An electric actuator raises a boom and pushes on a pin at its foot. A chassis plate holds the pin's inner end; this part holds the outer end.

- Datum: the pin's centre, 20 mm across.
- The chassis floor lies 167 mm below. A cross wall stands 90 mm behind and rises to 25 mm below the pin.
- The actuator's eye is 30 mm wide; this part begins 1 mm outside it. The pin's head seats on the outer face, 9 mm outside the eye.
- The pin must not turn in this part.
- The actuator leans back 12° to 22° from vertical as it works. Its gear case overhangs this part, with its underside 28 mm from the pin.
- Load: 10 kN, down and forward along the actuator.
- Open to rain from above. 300 a year, two per machine.

The load runs down and slightly forward into the floor, so an upright plate carries it in its own plane. I use 8 mm S355, laser-cut, which fills the space between the eye's side gap and the pin's head. Pressure on the pin is 10,000 / (20 × 7) = 71 MPa, with the chamfers left out.

The foot is 125 mm long and reaches back to the cross wall, which steadies the plate sideways. The upper edge slopes from the pin down to the wall, since there is little to carry behind it.

The gear case sets the top. I keep the edge 22 mm above the pin's centre and round both upper corners by about as much, so the case's underside passes at every angle and 12 mm of steel remain over the hole. The hole is reamed to 20 in line with the inner plate, for a press fit on the pin.

CAD program (build123d, mm):

```python
"""Foot lug."""

import math
from build123d import *

WALL = 6
PLATE = 8
LINK_PIN = 20
LEAD_IN = 0.5
TUB_X = (258, 1008)
TUB_Z = (137, 285)
FLOOR_Z = TUB_Z[0] + WALL
CROSS_WALL_X = (TUB_X[0], 640, TUB_X[1] - WALL)
LIFT_FOOT = (550, 310)
CUT = Mode.SUBTRACT


def sin(angle):
    return math.sin(math.radians(angle))


def tan(angle):
    return math.tan(math.radians(angle))


def datum(point):
    """A sketch plane in which the given point of the machine's side view is the piece's origin."""
    return Plane(origin=(-point[0], -point[1], 0))


def outline(corners):
    """A face through corners (x, y) or (x, y, radius)."""
    spots, ends = [Vector(*c[:2]) for c in corners], []
    for k, corner in enumerate(corners):
        here = spots[k]
        back, on = (spots[k - 1] - here).normalized(), (spots[(k + 1) % len(spots)] - here).normalized()
        half, radius = math.degrees(math.acos(back.dot(on))) / 2, corner[2] if len(corner) > 2 else 0
        ends.append((here + back * (radius / tan(half)), here + (back + on).normalized() * (radius / sin(half) - radius), here + on * (radius / tan(half))))
    with BuildSketch() as face:
        with BuildLine():
            for before, (start, middle, end) in zip(ends[-1:] + ends, ends):
                if (start - before[2]).length > 1e-6:
                    Line(before[2], start)
                if (end - start).length > 1e-6:
                    ThreePointArc(start, middle, end)
        make_face()
    return face.sketch


def pierce(points, diameter):
    with Locations(*points):
        Circle(diameter / 2, mode=CUT)


def lead_in(part, *sizes):
    """Chamfers both mouths of the holes of these sizes."""
    chamfer([edge for edge in part.edges().filter_by(GeomType.CIRCLE) if edge.is_closed and round(2 * edge.radius, 2) in sizes], LEAD_IN)


x, z = LIFT_FOOT
with BuildPart() as lug:
    with BuildSketch(datum(LIFT_FOOT)):
        add(outline([(x - 35, FLOOR_Z), (CROSS_WALL_X[1], FLOOR_Z), (CROSS_WALL_X[1], TUB_Z[1] - 15), (x + 10, z + 22, 22), (x - 22, z + 22, 21)]))
        pierce([LIFT_FOOT], LINK_PIN)
    extrude(amount=PLATE)
    lead_in(lug, LINK_PIN)

result = lug.part
```
